This closes the back of a delivery robot's cabinet and carries the operating controls. Origin: panel centre; x to the right seen from behind, z up, in mm.

- Support: aluminium posts 40 wide at x = ±200.5, rails 30 high along top and bottom.
- Neighbouring skins: edges at x = ±207; the cabinet is 870 high.
- A guard frame outside is held by M8 screws through the posts at x = ±194, z = -416, -7 and 250. It stands 75 mm out and meets walls first.
- Emergency stop, 22 mm thread, at (-150, 340).
- Three switches, 19 mm, at (-90, 340), (90, 340), (150, 340).
- Antenna, M16 stud, at (0, 385).
- Camera housing: M5 screws at (±45, 205.5), with a 22 mm cable grommet between them.
- Palm blows on the stop button; rain.
- 40 a year.

The guard meets walls first, so the panel only has to keep out rain and hold light fittings. A flat 1.5 mm sheet of 5052 does that. It is laser-cut with every hole in one pass, its edges are broken on the router, and it is powder coated.

It measures 412.8 x 870. The width leaves a 0.6 mm joint to the skins on each side and still laps each post by 26 mm, enough for a bonded seam that also seals.

The stop button sits 30 mm from a post and 63 below the top rail, so a palm blow bends little free sheet.

Hole sizes follow the fittings: 22.3 for the stop, 19.2 for the switches, 16.2 for the antenna, 22 for the grommet and 5.5 for the housing. The six guard holes are 11.5 for M8 screws, so the bonded panel never decides where the guard sits.

CAD program (build123d, mm):

```python
"""Rear panel."""

import math
from build123d import *

SHEET = 1.5
CAB_X = 272
CAB_H = 870
STRIP_W, JOINT = 65, 0.6
CABLE_HOLE = 22
GUARD_BAR = 38
GUARD_BARS = (-416, -7, 250)
GUARD_BOLT_X = 194
HEAD_H = 124
HEAD_Z = GUARD_BARS[2] - GUARD_BAR / 2 - 0.5 - HEAD_H
POD = (110, 56, 50)
POD_SCREW_X = 45
STOP_AT, RESET_AT, RELEASE_AT, ENABLE_AT = (-150, 340), (-90, 340), (90, 340), (150, 340)  # above the rear guard, in reach from the doors and from both sides
ANTENNA_Z = 385


def outline(*corners):
    """A face through corners (x, y), or (x, y, radius) where the corner is rounded."""
    points, runs = [Vector(*c[:2]) for c in corners], []
    for k, (p, c) in enumerate(zip(points, corners)):
        if len(c) == 2 or not c[2]:
            runs.append([p])
            continue
        a, b = (points[k - 1] - p).normalized(), (points[(k + 1) % len(points)] - p).normalized()
        half = math.acos(a.dot(b)) / 2
        runs.append([p + a * (c[2] / math.tan(half)), p + (a + b).normalized() * (c[2] / math.sin(half) - c[2]), p + b * (c[2] / math.tan(half))])
    edges = []
    for run, after in zip(runs, runs[1:] + runs[:1]):
        if len(run) == 3:
            edges.append(Edge.make_three_point_arc(*run))
        if (after[0] - run[-1]).length > 1e-6:
            edges.append(Edge.make_line(run[-1], after[0]))
    face = Face(Wire(edges))
    return face if face.normal_at().Z > 0 else Face(Wire([e.reversed() for e in reversed(edges)]))


def rod(d, start, end, at=((0, 0),), plane=Plane.XY, mode=Mode.ADD):
    """Round bosses at places on a plane, from start to end along its normal."""
    for u, v in at:
        extrude(plane * Pos(u, v, start) * Face(Wire.make_circle(d / 2)), amount=end - start, mode=mode)


def drill(d, start, end, at=((0, 0),), plane=Plane.XY):
    rod(d, start, end, at, plane, Mode.SUBTRACT)


def block(xs, ys, zs, r=0, plane=Plane.XY, mode=Mode.ADD):
    """A box between the given bounds on a plane, its upright edges rounded to r."""
    corners = [(xs[0], ys[0], r), (xs[1], ys[0], r), (xs[1], ys[1], r), (xs[0], ys[1], r)]
    extrude(plane * Pos(0, 0, zs[0]) * outline(*corners), amount=zs[1] - zs[0], mode=mode)


def span(size, middle=0):
    return middle - size / 2, middle + size / 2


def pair(x, y):
    return [(-x, y), (x, y)]


FRONT = Plane.XZ
GUARD_BOLTS = [q for z in GUARD_BARS for q in pair(GUARD_BOLT_X, z)]


def make_end_panel():
    with BuildPart() as p:
        block(span(2 * (CAB_X - STRIP_W - JOINT)), span(CAB_H), (0, SHEET), plane=FRONT)
        drill(11.5, 0, SHEET, GUARD_BOLTS, FRONT)
    return p.part


POD_Z = HEAD_Z + HEAD_H - POD[2] / 2
REAR_SWITCHES = [RESET_AT, RELEASE_AT, ENABLE_AT]

with BuildPart() as p:
    add(make_end_panel())
    drill(5.5, 0, SHEET, pair(POD_SCREW_X, POD_Z), FRONT)
    drill(CABLE_HOLE, 0, SHEET, [(0, POD_Z)], FRONT)
    drill(22.3, 0, SHEET, [STOP_AT], FRONT)
    drill(19.2, 0, SHEET, REAR_SWITCHES, FRONT)
    drill(16.2, 0, SHEET, [(0, ANTENNA_Z)], FRONT)

result = p.part
```
